A rented aircraft's battery pack, 70 x 34 x 22 mm and 100 g, lies on a shelf across the fuselage, and the circuit boards hang under it; 3,000 shelves a year. Measured aft from the tilt axis and up from the pack's underside, the pack is centred at 63 mm and held by a 12 mm strap at 72; bosses on the side walls end 19.7 mm from the centre plane, with 3.1 mm sockets at 54 and 95, 0.6 below the pack. The boards' four screws form a 30.5 mm square round 78 mm and seat 8 mm down, a transmitter's two are 20 mm apart at 31.5 and seat 5.5 mm down, and a hard landing presses the pack down with 33 N, to be assumed forward as well in a nose-first knock.

One PC-ABS moulding does the work of shelf, pack stop and board mount, and needs no screws of its own: four 3 mm pegs on its sides are trapped in the wall sockets when the fuselage closes.

The floor is 1.2 mm thick and 77 long. Flanges along both sides, 3 mm up and 3 mm down from the floor's middle, stiffen it between the pegs. Five windows of 25 x 10 mm take weight out of the middle, where the pack bridges them.

Forward is the dangerous direction, since the pack would slide into the nose. A bulkhead 14 mm high stops it, with a sloping brace at each side that runs 14 mm back along the floor. A stop 4 mm high is enough at the rear, and lets the pack be tipped in over it. Between the two there is 72.5 mm, so packs of up to 72 mm long go in. That room isn't for swelling: a swollen pack can catch fire, and must be taken out of use.

Posts of 4.2 mm hang down to the boards' seats, cored for tapping screws, and two slots pass the strap.

The part in CadQuery (millimetres):

```python
"""Battery tray."""

import math
import cadquery as cq

WALL = 1.2
DRAFT = 0.7
PILOT = 1.6
BOSS = 4.2
TRAY_Y, TRAY_HALF, TRAY_PEGS, PEG_D = (23, 100), 19.6, (54, 95), 3
PACK, PACK_Y = (34, 70, 22), 63
BAY = 72.5  # from the rear stop to the bulkhead: it takes packs of up to 72 x 35 x 24
BULKHEAD_Y, BULKHEAD_H, BULKHEAD_BRACE = PACK_Y + PACK[1] / 2 - BAY, 14, 14  # it takes the pack in a nose-first knock
STRAP_Y = 72
STRAP_WIDTH = 12
WINDOWS, WINDOW = (43, 55, 67, 79, 91), (25, 10, 2)
STACK_Y = 78
STACK_PITCH = 30.5
ESC_Z = -8
VTX_Y, VTX_Z, VTX_PITCH = 31.5, -5.5, 20
STACK = [(x * STACK_PITCH / 2, y * STACK_PITCH / 2) for x in (-1, 1) for y in (-1, 1)]


def cone(start, end, d, draft=DRAFT):
    """A round body of diameter d at start, which widens toward end."""
    run = cq.Vector(*end) - cq.Vector(*start)
    wider = run.Length * math.tan(math.radians(draft))
    return cq.Workplane(obj=cq.Solid.makeCone(d / 2, d / 2 + wider, run.Length, cq.Vector(*start), run))


def post(x, y, z0, z1, d):
    return cone((x, y, z0), (x, y, z1), d)


def pilot(floor, mouth, d=PILOT):
    """A cored hole for a tapping screw."""
    return cone(floor, mouth, d - 0.06, 0.6)


def block(x0, x1, y0, y1, z0, z1, draft=0.0):
    """A box that widens from z0 toward z1."""
    if not draft:
        return cq.Workplane("XY", origin=(x0, y0, min(z0, z1))).box(x1 - x0, y1 - y0, abs(z1 - z0), centered=False)
    more = abs(z1 - z0) * math.tan(math.radians(draft))
    return (
        cq.Workplane("XY", origin=((x0 + x1) / 2, (y0 + y1) / 2, z0))
        .rect(x1 - x0, y1 - y0)
        .workplane(offset=z1 - z0)
        .rect(x1 - x0 + 2 * more, y1 - y0 + 2 * more)
        .loft(ruled=True)
    )


def both_sides(half):
    return half.mirror("YZ", union=True)


(front, back), mid = TRAY_Y, -WALL / 2

# floor and side walls
tray = block(-TRAY_HALF + 0.5, TRAY_HALF - 0.5, front, back, -WALL, 0)
for end in (mid + 3, mid - 3):
    tray = tray.union(both_sides(block(TRAY_HALF - WALL, TRAY_HALF, front, back, mid, end, -DRAFT)))

# rear stop and braced bulkhead
tray = tray.union(block(-12, 12, PACK_Y + PACK[1] / 2, PACK_Y + PACK[1] / 2 + WALL, 0, 4, -DRAFT))
tray = tray.union(block(-TRAY_HALF + 0.3, TRAY_HALF - 0.3, BULKHEAD_Y - 1.35, BULKHEAD_Y, 0, BULKHEAD_H, -DRAFT))
brace = (
    cq.Workplane("YZ")
    .polyline([(front, 0), (BULKHEAD_Y - 1, BULKHEAD_H), (BULKHEAD_Y, BULKHEAD_H), (BULKHEAD_Y + BULKHEAD_BRACE, 0)])
    .close()
    .extrude(30)
    .intersect(block(TRAY_HALF - WALL, TRAY_HALF, front, back, mid, BULKHEAD_H, -0.55))
)
tray = tray.union(both_sides(brace))

# pegs with a tapered tip
for along in TRAY_PEGS:
    peg = (
        cq.Workplane("YZ", origin=(TRAY_HALF - 0.5, along, mid))
        .circle(PEG_D / 2)
        .extrude(3.5)
        .union(cone((TRAY_HALF + 3, along, mid), (TRAY_HALF + 3.5, along, mid), PEG_D, -40))
    )
    tray = tray.union(both_sides(peg))

# screw posts
for across, along in STACK:
    tray = tray.union(post(across, STACK_Y + along, ESC_Z, -WALL, BOSS))
tray = tray.union(both_sides(post(VTX_PITCH / 2, VTX_Y, VTX_Z, -WALL, BOSS)))
for across, along in STACK:
    tray = tray.cut(pilot((across, STACK_Y + along, -WALL), (across, STACK_Y + along, ESC_Z)))
tray = tray.cut(both_sides(pilot((VTX_PITCH / 2, VTX_Y, -1), (VTX_PITCH / 2, VTX_Y, VTX_Z))))

# strap slots and windows
tray = tray.cut(
    both_sides(
        block(PACK[0] / 2, TRAY_HALF - WALL, STRAP_Y - STRAP_WIDTH / 2 - 0.6, STRAP_Y + STRAP_WIDTH / 2 + 0.6, -WALL, 0)
    )
)
windows = (
    cq.Workplane("XY")
    .pushPoints([(0, along) for along in WINDOWS])
    .rect(WINDOW[0], WINDOW[1])
    .extrude(-WALL)
    .edges("|Z")
    .fillet(WINDOW[2])
)
tray = tray.cut(windows)

result = tray
```
